Structural base of a 90 g quadcopter with ring guards; 100,000 a year. Datum: floor, midway between the rotors; x left, y aft, z up, in mm.

- Motors: axes (±40, ±30), bases 11.6 across at z 11.2, three M1.4 threads on a 6.6 circle, three 0.7 leads each. Each gives 0.40 N and 2.9 mN·m.
- Propellers: 50 across, blades between z 17.5 and 23.
- Upper shell: meets at z 19.5. Three stiff hooks a ring at −121°, −23° and 42° (front left; others mirrored), barbs to radius 29.65, ledges at z 17.17. Screws from below enter its bosses, which end at z 21.2 at (±8.2, −25.6) and (0, 39.6), and at z 17.0 at (±15.2, 0) and (±48, 0).
- Battery: 20.4 wide, top at z 17.9, slides out aft. The cover below it is screwed on at z 16, into this part at (±13.9, 41.5) and through it into the shell at (±15.2, 0).
- Flight board: underside z 26, holes (±6.3, −4) and (±6.3, 25.6).
- Video module: 14.6 × 21, centred on (0, 10.5), on 1 mm tape on the deck.
- Leads from below, with plugs up to 6.4 × 3.4, rise through the deck near y −24.
- Camera pod: 3.0 trunnions on y −37.7, z 24, ending at x ±10.45. It needs stops 90° above and below level; the lug on its right side that meets them spans 150° about its top, to radius 5.6.
- Light strips, 2 high, lie inside the guards.
- It lands on this part.

One ABS injection moulding carries all four motors, so a single mould sets their axes. Walls are 1.35 mm. Where the rings run into the fuselage, solid roots would be 3.5 mm deep and at least 2.9 mm wide, over twice the wall, and would sink. So these four roots are grooved from above, 0.8 mm wide at the narrowest. That leaves 1 to 1.35 mm of wall and floor, more only where walls meet, and a 3.2 mm boss round each cover screw. The two tips of the nose, 2.2 mm thick at most, are too thin to groove; they stay solid and may sink slightly.

The guard bores are 53 mm, 1.5 mm clear of the blades. The motor seats must lie below the rings, so three spokes slope from each ring down to its seat. The wide one, 4.5 mm, has a 2.3 mm channel for the three leads, with two tabs that keep them in. A foot under each seat reaches the floor.

The shell's hooks are stiff, so the ring's outer wall is the spring. Beside each hook a slot frees 19 mm of wall from the floor, and it bows out 0.35 mm to pass the barb.

A 1.35 mm deck roofs the battery tunnel and carries four posts for the board. At the nose, two tongues end in round seats of 1.6 mm radius, 0.6 mm deep, for the trunnions, and a buttress on the right is the tilt stop. Everything draws up or down, and the mould's parting dips along the spokes, so it needs no slides.

CAD program (CadQuery, mm):

```python
"""Lower frame."""

import math
import cadquery as cq

WALL = 1.1
FRAME_WALL = 1.35
DRAFT = 1.0
MOTOR_X, MOTOR_Y = 40, 30
RING_OUT, RING_IN = 30.5, 26.5
SPLIT = 19.5
RING_BOTTOM = 16
WAIST_R = 3
RING_STEP, RING_DRAFT = 0.1, 3
HOOK_ANGLES = (-121, -23, 42)
HOOK_R = 29.2
KEEPER_R, KEEPER_HALF, KEEPER_SLOT, KEEPER_LEAD = HOOK_R + 0.1, 18.5, 1, 0.2  # its inside, half its arc in degrees, the slot, the lead-in
RELIEF_R, RELIEF_W = 27.6, 8.4  # a flat on the inner wall behind each hook, which the light strip follows: 0.6 stays free behind the hook's tip
LATCH_WINDOW_W, LATCH_WINDOW_TOP = 4.4, 17.25
NOTCH_ANGLE, NOTCH_W, NOTCH_H = -90, 2, 0.6
HULL = [(-46, 10.9, 10.3, 33.4, 0.8), (-38, 12.1, 10.4, 33.9, 0.8), (-29, 12.7, 10.4, 34.2, 0.9), (-17, 13, 10, 34.4, 0.9), (-4, 13, 9.8, 34.4, 0.9),
        (10, 13, 9.7, 33.8, 0.9), (23, 12.9, 9.5, 32.5, 0.9), (35, 12.6, 9.1, 30.6, 0.9), (45, 11.9, 8.6, 28, 0.9)]
TAIL_Y = 44
TAIL_R = 26
CHEEK = [(-27, 35.6), (-34, 33.6), (-40, 30.2), (-43.6, 25), (-44.8, SPLIT)]  # the cheeks' front edge, y and z
CHEEK_TIP_R = 2.6
NOSE_HALF = 9.5
WIRE_SPOKE, THIN_SPOKES = 140, (20, -100)
SPOKE_LOW, SPOKE_HIGH = 9.2, 17.6  # centre line at the seat and at the ring
SPOKE_W, SPOKE_H, WIRE_SPOKE_W, WIRE_SPOKE_H = 2.1, 2.6, 4.5, 3.2
SEAT_R, SEAT_TOP, SEAT_BOTTOM = 7, 11.6, 7.2
SPOKE_SLOPE = math.degrees(math.atan2(SPOKE_HIGH - SPOKE_LOW, RING_IN - SEAT_R))
WIRE_WAY_W, WIRE_WAY = 2.3, (-0.5, 0.5)  # the channel's width; its floor and roof from the spoke's centre line
WIRE_WINDOW, SPOKE_FLARE = (18, 23.5), 2
WIRE_SLIT, PLUG_WAY_W = 1, 4.7  # the gaps beside the tabs that keep the leads in; the holes that their plug passes
FOOT_D, FOOT_TIP_D = 3.8, 2.8
PEG_D, PEG_H = 2, 1
MOTOR_Z = 11.2
CAN_D = 12.4
MOUNT_PCD, MOUNT_ANGLES = 6.6, (60, 180, 300)  # three M1.4, from the lead outlet
POD_Y = -37.7
POD_Z = 24
POD_HALF = 8.7
TRUNNION_D = 3
TRUNNION_PLAY = 0.2
SLOT_END = 10.75
STOP_R = 5.6
STOP_HALF = 15
FRICTION_CORD = 1.2  # the O-ring, squeezed between pod and cheek, holds with about 6 mN m
PILOT_D = 1.15
PILOT_DRAFT = 0.7
CLEAR_D = 1.6
BOSS_D = 3.2
HEAD_ROOM = 3.1
SHELL_SCREWS, SHELL_HEAD_Z, SHELL_JOINT_Z = [(8.2, -25.6), (-8.2, -25.6), (0, 39.6)], 20, 21.2
BELLY_SCREWS = [(15.2, 0), (13.9, 41.5)]
FLOOR = RING_BOTTOM + FRAME_WALL  # of the ring channels and the webs
ROOT_WALL, CHEEK_POCKET = 1.0, (-39.2, -28.8)  # the least wall beside the grooves in the ring roots; where the front ones widen, in y
BRIDGE_SCREW_X = 48  # its boss stands clear of the wall at the waist
WEB_BOSSES, WEB_BOSS_Z = (BELLY_SCREWS[0][0], BRIDGE_SCREW_X), FLOOR - 0.35  # they stand in recesses in the web's floor
WEB_VENT_X = 22.5
BAY_HALF, BAY_TOP, BAY_FRONT = 10.6, SPLIT - FRAME_WALL, -27.4
RAIL_X = 7.6
RAIL_H = 0.15
LATCH_ROOT = 26
TOOTH_Y = 41.6
BOARD_Z = 26
BOARD_POSTS = [(x, y) for y in (-4, 25.6) for x in (6.3, -6.3)]
DECK_OPENING = (0.9, -24, 8.6, 4.4)
VIDEO_W = 14.6
VIDEO_L = 21
VIDEO_Y = 10.5
TAPE_T = 1
LIGHT_R = RING_IN + FRAME_WALL + 0.05


def polar(r, angle):
    return r * math.cos(math.radians(angle)), r * math.sin(math.radians(angle))


def radial(shape, angle):
    """The shape on the front left motor's axis, with its x pointing out at this angle."""
    return shape.rotate((0, 0, 0), (0, 0, 1), angle).translate((MOTOR_X, -MOTOR_Y, 0))


def pin(x, y, z0, z1, d, taper=DRAFT):
    """A boss, peg or cored hole of diameter d at z0 that narrows toward z1."""
    height = abs(z1 - z0)
    foot, way = cq.Vector(x, y, z0), cq.Vector(0, 0, math.copysign(1, z1 - z0))
    if not taper:
        return cq.Workplane(obj=cq.Solid.makeCylinder(d / 2, height, foot, way))
    return cq.Workplane(obj=cq.Solid.makeCone(d / 2, d / 2 - height * math.tan(math.radians(taper)), height, foot, way))


def block(x0, x1, y0, y1, z0, z1, taper=0):
    """A rib, pad or pocket of these sizes at z0 that narrows toward z1."""
    inset = abs(z1 - z0) * math.tan(math.radians(taper))
    base = cq.Workplane("XY", origin=((x0 + x1) / 2, (y0 + y1) / 2, z0)).rect(x1 - x0, y1 - y0)
    if not taper:
        return base.extrude(z1 - z0)
    return base.workplane(offset=z1 - z0).rect(x1 - x0 - 2 * inset, y1 - y0 - 2 * inset).loft(ruled=True)


def turned(profile):
    """The solid of a profile of (radius, height) points about z."""
    return cq.Workplane("XZ").polyline(profile).close().revolve(360, (0, 0, 0), (0, 1, 0))


def wing_plan(inset, z):
    """The outline of two rings and the web between them, on the left side, at height z."""
    r = RING_OUT - inset
    reach = RING_OUT + WAIST_R
    waist_x = MOTOR_X + math.sqrt(reach ** 2 - MOTOR_Y ** 2)
    x, y = MOTOR_X + (waist_x - MOTOR_X) * r / reach, MOTOR_Y * (1 - r / reach)
    return (
        cq.Workplane("XY", origin=(0, 0, z))
        .moveTo(MOTOR_X - r, -MOTOR_Y)
        .threePointArc((MOTOR_X, -MOTOR_Y - r), (x, -y))
        .threePointArc((waist_x - WAIST_R - inset, 0), (x, y))
        .threePointArc((MOTOR_X, MOTOR_Y + r), (MOTOR_X - r, MOTOR_Y))
        .close()
        .val()
    )


def wing(inset, z0, z1, taper=DRAFT):
    """Two rings and the web between them, without the bores, narrowing from z0 to z1."""
    narrowing = abs(z1 - z0) * math.tan(math.radians(taper))
    return cq.Workplane(obj=cq.Solid.makeLoft([wing_plan(inset, z0), wing_plan(inset + narrowing, z1)], True))


def both(shape):
    return shape.mirror("YZ", union=True)


def keel_outline(inset, z):
    """The fuselage's outline at the split, drawn in by inset and laid at height z."""
    side = [(half - inset, y) for y, half, *_ in HULL[1:-1]]
    corner_x = HULL[-1][1] + 0.25 - inset
    corner_y = TAIL_Y - TAIL_R + math.sqrt((TAIL_R - inset) ** 2 - corner_x ** 2)
    side = [(HULL[0][1] + 0.2 - inset, CHEEK[-1][0] + inset), *side, (corner_x, corner_y)]
    other = [(-x, y) for x, y in side[::-1]]
    return (
        cq.Workplane("XY", origin=(0, 0, z))
        .moveTo(*side[0])
        .spline(side[1:], includeCurrent=True)
        .threePointArc((0, TAIL_Y - inset), other[0])
        .spline(other[1:], includeCurrent=True)
        .close()
        .val()
    )


def lower_room(wall):
    """The ring channels and the hollow of the web on the left side."""
    grow = FRAME_WALL - wall
    floor = FLOOR - grow
    room = wing(wall + RING_STEP, SPLIT + 1, floor)
    for y in (MOTOR_Y, -MOTOR_Y):
        room = room.cut(pin(MOTOR_X, y, floor - 1, SPLIT + 2, 2 * (RING_IN + wall + 0.06)))
    room = room.cut(block(0, BAY_HALF + wall + 0.06, -50, 50, floor - 1, SPLIT + 2, DRAFT))

    # where the rings run into the fuselage, their channels end
    root = block(0, 16 - grow, -50, -24 - grow, 10, 30)
    return room.cut(root).cut(root.mirror("XZ"))


def spoke(angle, width, height):
    """It flares into the seat and into the ring."""
    length, (run, grow) = math.hypot(RING_IN - SEAT_R, SPOKE_HIGH - SPOKE_LOW), polar(SPOKE_FLARE, 45)
    half, wide = width / 2, width / 2 + SPOKE_FLARE - grow
    start, end = -0.7 - width / 8, length + 0.4
    dx, dy = polar(SPOKE_FLARE, 67.5)
    mid_y = half + SPOKE_FLARE - dy
    bar = (
        cq.Workplane("XY", origin=(0, 0, -height / 2))
        .moveTo(start, wide)
        .threePointArc((start + run - dx, mid_y), (start + run, half))
        .lineTo(end - run, half)
        .threePointArc((end - run + dx, mid_y), (end, wide))
        .lineTo(end, -wide)
        .threePointArc((end - run + dx, -mid_y), (end - run, -half))
        .lineTo(start + run, -half)
        .threePointArc((start + run - dx, -mid_y), (start, -wide))
        .close()
        .extrude(height)
        .faces("|Z").edges("not |Y").fillet(0.9)
    )
    return radial(bar.rotate((0, 0, 0), (0, 1, 0), -SPOKE_SLOPE).translate((SEAT_R, 0, SPOKE_LOW)), angle)


def under_spoke(r0, r1, half, lift):
    """All that lies under the wide spoke, between two radii, up to lift above its centre line."""
    slope = math.radians(SPOKE_SLOPE)
    low, high = [SPOKE_LOW + (r - SEAT_R) * math.tan(slope) + lift / math.cos(slope) for r in (r0, r1)]
    section = [(r0, SEAT_BOTTOM - 1), (r1, SEAT_BOTTOM - 1), (r1, high), (r0, low)]
    return radial(cq.Workplane("XZ").polyline(section).close().extrude(half, both=True), WIRE_SPOKE)


def keeper_slot():
    """The slot that parts a keeper from the floor, with the lead-in for its hook."""
    low, inside, lead = RING_BOTTOM - 1, KEEPER_R - KEEPER_SLOT, KEEPER_R + KEEPER_LEAD
    section = [(inside, low), (KEEPER_R, low), (KEEPER_R, SPLIT - 2 * KEEPER_LEAD), (lead, SPLIT), (lead, SPLIT + 1), (inside, SPLIT + 1)]
    return cq.Workplane("XZ").polyline(section).close().revolve(2 * KEEPER_HALF, (0, 0, 0), (0, 1, 0))


def lower_quarter():
    """The bottom of the front left ring with half its web, its spokes, motor seat and foot."""
    bore = [(0, RING_BOTTOM - 1), (RING_IN + 1.5, RING_BOTTOM - 1), (RING_IN + 0.04, RING_BOTTOM + 0.45), (RING_IN, SPOKE_HIGH), (RING_IN + 0.06, SPLIT + 1), (0, SPLIT + 1)]
    seat = [(0, SEAT_BOTTOM), (SEAT_R - 0.45, SEAT_BOTTOM), (SEAT_R - 0.08, SEAT_BOTTOM + 0.5), (SEAT_R, SPOKE_LOW), (SEAT_R - 0.08, SEAT_TOP), (0, SEAT_TOP)]
    recess_r = CAN_D / 2 - 0.25
    part = wing(RING_STEP, SPLIT, RING_BOTTOM, RING_DRAFT).faces("<Z").edges().fillet(0.6)
    part = part.cut(block(0, 80, 0, 70, 0, 30)).cut(radial(turned(bore), 180))
    part = part.union(radial(turned(seat), 80)).union(spoke(WIRE_SPOKE, WIRE_SPOKE_W, WIRE_SPOKE_H))
    for angle in THIN_SPOKES:
        part = part.union(spoke(angle, SPOKE_W, SPOKE_H))
    part = part.cut(lower_room(FRAME_WALL))

    # the seat: a recess that centres the motor, hollow below, with the foot in its middle
    part = part.cut(pin(MOTOR_X, -MOTOR_Y, SEAT_TOP, MOTOR_Z, 2 * recess_r, 0))
    part = part.cut(pin(MOTOR_X, -MOTOR_Y, SEAT_BOTTOM - 1, MOTOR_Z - 1.4, 2 * (SEAT_R - FRAME_WALL - 0.05)))
    foot = [(0, 0), (FOOT_TIP_D / 2 - 0.4, 0), (FOOT_TIP_D / 2, 0.4), (FOOT_D / 2, MOTOR_Z - 1), (0, MOTOR_Z - 1)]
    part = part.union(radial(turned(foot), 0))
    for angle in MOUNT_ANGLES:
        part = part.cut(radial(pin(*polar(MOUNT_PCD / 2, angle), MOTOR_Z - 1.5, SEAT_TOP, CLEAR_D, 0), WIRE_SPOKE))

    # the leads' way: their plug passes a slot in the seat and one in the web's floor, and between these they are laid past two tabs into the channel under the wide spoke
    half, middle = WIRE_WAY_W / 2, sum(WIRE_WINDOW) / 2
    ways = [block(2.4, 5.3, -half, half, MOTOR_Z - 1.5, SEAT_TOP), block(3.4, 5, -PLUG_WAY_W / 2, PLUG_WAY_W / 2, MOTOR_Z - 1.5, SEAT_TOP),
            block(LIGHT_R + 0.1, LIGHT_R + 2.1, -PLUG_WAY_W / 2, PLUG_WAY_W / 2, RING_BOTTOM - 1, FLOOR + 0.1),
            block(WIRE_WINDOW[0], middle, half - WIRE_SLIT, half, SPOKE_LOW, SPLIT), block(middle, WIRE_WINDOW[1], -half, WIRE_SLIT - half, SPOKE_LOW, SPLIT),
            block(middle - WIRE_SLIT / 2, middle + WIRE_SLIT / 2, -half, half, SPOKE_LOW, SPLIT)]
    part = part.cut(under_spoke(5, WIRE_WINDOW[0], half, WIRE_WAY[1]))
    part = part.cut(under_spoke(WIRE_WINDOW[1], RING_IN + 2.2, half, WIRE_WAY[1]))
    # the window in the wide spoke, through which the mould forms the two tabs that keep the leads in
    window = radial(block(*WIRE_WINDOW, -half, half, SPOKE_LOW, SPLIT), WIRE_SPOKE)
    part = part.cut(window.cut(under_spoke(5, RING_IN, 2, WIRE_WAY[0])))
    for way in ways:
        part = part.cut(radial(way, WIRE_SPOKE))

    # the ring: keepers, flats and windows for the hooks, the notch at its tip and the small peg under it
    for angle in HOOK_ANGLES:
        part = part.cut(radial(keeper_slot(), angle - KEEPER_HALF))
        part = part.cut(radial(block(RELIEF_R - 0.05, LIGHT_R + 0.2, -RELIEF_W / 2, RELIEF_W / 2, SPLIT + 1, FLOOR, DRAFT), angle))
        part = part.cut(radial(block(RELIEF_R + 0.15, HOOK_R, -LATCH_WINDOW_W / 2, LATCH_WINDOW_W / 2, RING_BOTTOM, FLOOR + 0.1), angle))
        part = part.cut(radial(block(RELIEF_R + 0.15, RING_OUT + 1, -LATCH_WINDOW_W / 2, LATCH_WINDOW_W / 2, RING_BOTTOM - 1, LATCH_WINDOW_TOP), angle))
    part = part.cut(radial(block(RING_OUT - 1, RING_OUT + 1, -NOTCH_W / 2, NOTCH_W / 2, RING_BOTTOM - 1, RING_BOTTOM + NOTCH_H), NOTCH_ANGLE))
    return part.union(radial(pin(RING_IN + 1.6, 0, RING_BOTTOM + 0.2, RING_BOTTOM - PEG_H, PEG_D, 12), THIN_SPOKES[1]))


def root_groove(front):
    """The groove in a ring's root, as it lies at the front left. The front ones widen under the cheeks."""
    groove = pin(MOTOR_X, -MOTOR_Y, SPLIT + 2, FLOOR - 1, 2 * (RING_OUT - ROOT_WALL), RING_DRAFT)
    groove = groove.intersect(block(BAY_HALF + ROOT_WALL, 16.5, -50, -24.2 - ROOT_WALL, SPLIT + 1, FLOOR, DRAFT))
    if front:
        groove = groove.union(block(NOSE_HALF + FRAME_WALL, 13, *CHEEK_POCKET, SPLIT + 1, FLOOR, DRAFT))
    return groove.cut(pin(MOTOR_X, -MOTOR_Y, FLOOR - 1, SPLIT + 2, 2 * (RING_IN + ROOT_WALL + 0.1)))


def make_lower_frame():
    seat_r = (TRUNNION_D + TRUNNION_PLAY) / 2
    part = both(lower_quarter().mirror("XZ", union=True))
    keel = cq.Workplane(obj=cq.Solid.makeLoft([keel_outline(RING_STEP, SPLIT), keel_outline(RING_STEP + 0.25, RING_BOTTOM)], True))
    keel = keel.faces("<Z").edges("<Y").fillet(CHEEK_TIP_R)
    part = part.union(keel.cut(both(lower_room(FRAME_WALL / 2))))

    # the tunnel for the battery under the deck with its two rails, and the opening for the pod
    part = part.cut(block(-BAY_HALF - 0.06, BAY_HALF + 0.06, BAY_FRONT, 60, RING_BOTTOM - 1, BAY_TOP, DRAFT))
    part = part.union(both(block(RAIL_X - 0.6, RAIL_X + 0.6, LATCH_ROOT, TOOTH_Y, BAY_TOP, BAY_TOP - RAIL_H, 45)))
    part = part.cut(block(-NOSE_HALF - 0.08, NOSE_HALF + 0.08, -60, BAY_FRONT - WALL, RING_BOTTOM - 1, SPLIT, DRAFT))

    # grooves in the ring roots, so that they don't sink, and the bosses for the belly screws in the rear ones
    part = part.cut(both(root_groove(True))).cut(both(root_groove(False).mirror("XZ")))
    part = part.union(both(pin(*BELLY_SCREWS[1], FLOOR - 0.5, SPLIT, BOSS_D + 0.1)))

    # tongues with the lower seats of the pod's bearings, each with a buttress; the right one is the tilt stop
    tongue = block(NOSE_HALF + 0.05, SLOT_END - 0.02, POD_Y - seat_r - 0.08, POD_Y + seat_r + 0.08, SPLIT, POD_Z - 1, DRAFT)
    tongue = tongue.cut(cq.Workplane("YZ", origin=(NOSE_HALF - 1, POD_Y, POD_Z)).circle(seat_r).extrude(5))
    part = part.union(both(tongue))
    (near_y, near_z), (far_y, far_z) = [polar(r, STOP_HALF - 90) for r in (TRUNNION_D / 2 + FRICTION_CORD + 0.3, STOP_R + 0.1)]
    buttress = (
        cq.Workplane("YZ", origin=(-POD_HALF - 0.15, POD_Y, POD_Z))
        .polyline([(near_y, near_z), (-near_y, near_z), (-far_y, far_z), (-far_y, far_z - 1.5), (far_y, far_z - 1.5), (far_y, far_z)])
        .close()
        .extrude(-1)
    )
    part = part.union(both(buttress))

    # on the deck: posts for the flight board, corners for the video module, and the ways for wires and air
    for x, y in BOARD_POSTS:
        part = part.union(pin(x, y, SPLIT, BOARD_Z, BOSS_D + 0.25))
        part = part.cut(pin(x, y, BOARD_Z, BOARD_Z - 4.8, PILOT_D, PILOT_DRAFT))
    for y in (VIDEO_Y - VIDEO_L / 2 + 3, VIDEO_Y + VIDEO_L / 2 - 3):
        part = part.union(both(block(VIDEO_W / 2 + 0.1, VIDEO_W / 2 + 1.3, y - 1, y + 1, SPLIT, SPLIT + TAPE_T + 0.8, DRAFT)))
    part = part.cut(cq.Workplane("XY", origin=(*DECK_OPENING[:2], BAY_TOP - 0.5)).rect(*DECK_OPENING[2:]).extrude(2).edges("|Z").fillet(0.8))
    for y in (-14, 33):
        part = part.cut(cq.Workplane("XY", origin=(0, y, BAY_TOP - 0.5)).rarray(3, 1, 5, 1).slot2D(7, 1.4, 90).extrude(2))

    # the air that enters at the nose and passes the boards leaves through the webs' floors
    for x in (WEB_VENT_X, -WEB_VENT_X):
        part = part.cut(cq.Workplane("XY", origin=(x, 0, RING_BOTTOM)).rarray(3, 1, 3, 1).slot2D(8, 1.4, 90).extrude(FRAME_WALL))

    # screw holes; those in the deck have their heads sunk
    for x, y in SHELL_SCREWS:
        part = part.union(pin(x, y, SPLIT, SHELL_JOINT_Z, HEAD_ROOM + 2.2))
        part = part.cut(pin(x, y, BAY_TOP - 1, SHELL_HEAD_Z, HEAD_ROOM + 0.1))
        part = part.cut(pin(x, y, SHELL_HEAD_Z, SHELL_JOINT_Z, CLEAR_D, 0))
    for x in WEB_BOSSES:
        part = part.cut(both(pin(x, 0, RING_BOTTOM, FLOOR, CLEAR_D, 0)))
        part = part.cut(both(pin(x, 0, WEB_BOSS_Z, FLOOR, BOSS_D + 0.4, 0)))
    return part.cut(both(pin(*BELLY_SCREWS[1], RING_BOTTOM, SPLIT, PILOT_D, PILOT_DRAFT)))


result = make_lower_frame()
```
